The shank of a leg prosthesis is a plain tube between knee and ankle, 1,000 a year. Take its lower end as the datum.

Below, it stands on the shoulder of a steel receiver, whose spigot is 25.43 mm across, reaches 45 mm in, and has a 1 mm radius at its root. The spigot is pressed and bonded in. Above, the knee clamps the tube in a 30.03 mm bore over its top 35 mm, and a spring housing 22 mm across hangs 53 mm down inside it. The overall length is 281 mm.

At push-off the bending moment is 139 N m where the spigot ends. The strength standard's ultimate test asks for 468 N m. The tube must turn in its clamp to set toe-out, and it meets sweat and rain.

Drawn 7075-T6 tube, 30 mm outside to h9 (29.95 to 30.00), gives the clamp its fit as bought. The order must name h9: ordinary drawn tube can come out above 30.03 and not enter. It is sawn to 281, turned at the ends and anodised.

The wall is 2.5. The 25 mm bore leaves 1.5 all round the spring housing, and needs only a light cut to 25.4 for the spigot, a press of 0.03.

That seat runs 1 mm past the spigot and then tapers back to the bore over 2 mm, so there is no sharp step where bending is highest. 139 N m on 1,288 mm³ is 108 MPa. With a yield near 460 MPa the section goes fully plastic at about 810 N m, well over 468.

There is no cross hole anywhere. Clamp and press fit hold by friction, and a hole would raise the stress.

The lower mouth is opened by 1 mm for the spigot's root radius. The top has a 0.6 chamfer to enter the clamp.

CAD program (FreeCAD, mm):

```python
"""Tube. Drawn 7075, without a hole: 108 MPa of bending at push-off, and a plastic moment of 810 N m."""

import FreeCAD as App
import Part
from FreeCAD import Vector

KNEE_Z = 562
FOOT_TOP = 98
FRAME_BOTTOM = -191
TUBE_D = 30
TUBE_WALL = 2.5
TUBE_GRIP = 35
TUBE_CHAMFER = 0.6
TUBE_SHOULDER = 27
TUBE_SPIGOT = 45
TUBE_SEAT_D = 25.4
TUBE_ROOT_R = 1
TUBE_LENGTH = KNEE_Z + FRAME_BOTTOM + TUBE_GRIP - FOOT_TOP - TUBE_SHOULDER


def turned(outline):
    """A solid of revolution about z."""
    points = [Vector(x, 0, z) for x, z in outline + outline[:1]]
    profile = Part.Face(Part.makePolygon(points))
    return profile.revolve(Vector(0, 0, 0), Vector(0, 0, 1), 360)


TUBE_BORE = TUBE_D - 2 * TUBE_WALL
TUBE_INSIDE = [(TUBE_SEAT_D / 2 + TUBE_ROOT_R, 0), (TUBE_SEAT_D / 2, TUBE_ROOT_R), (TUBE_SEAT_D / 2, TUBE_SPIGOT + 1), (TUBE_BORE / 2, TUBE_SPIGOT + 3)]

tube = turned([*TUBE_INSIDE[::-1], (TUBE_D / 2, 0), (TUBE_D / 2, TUBE_LENGTH - TUBE_CHAMFER), (TUBE_D / 2 - TUBE_CHAMFER, TUBE_LENGTH), (TUBE_BORE / 2, TUBE_LENGTH)])

result = tube
Part.show(result)
```
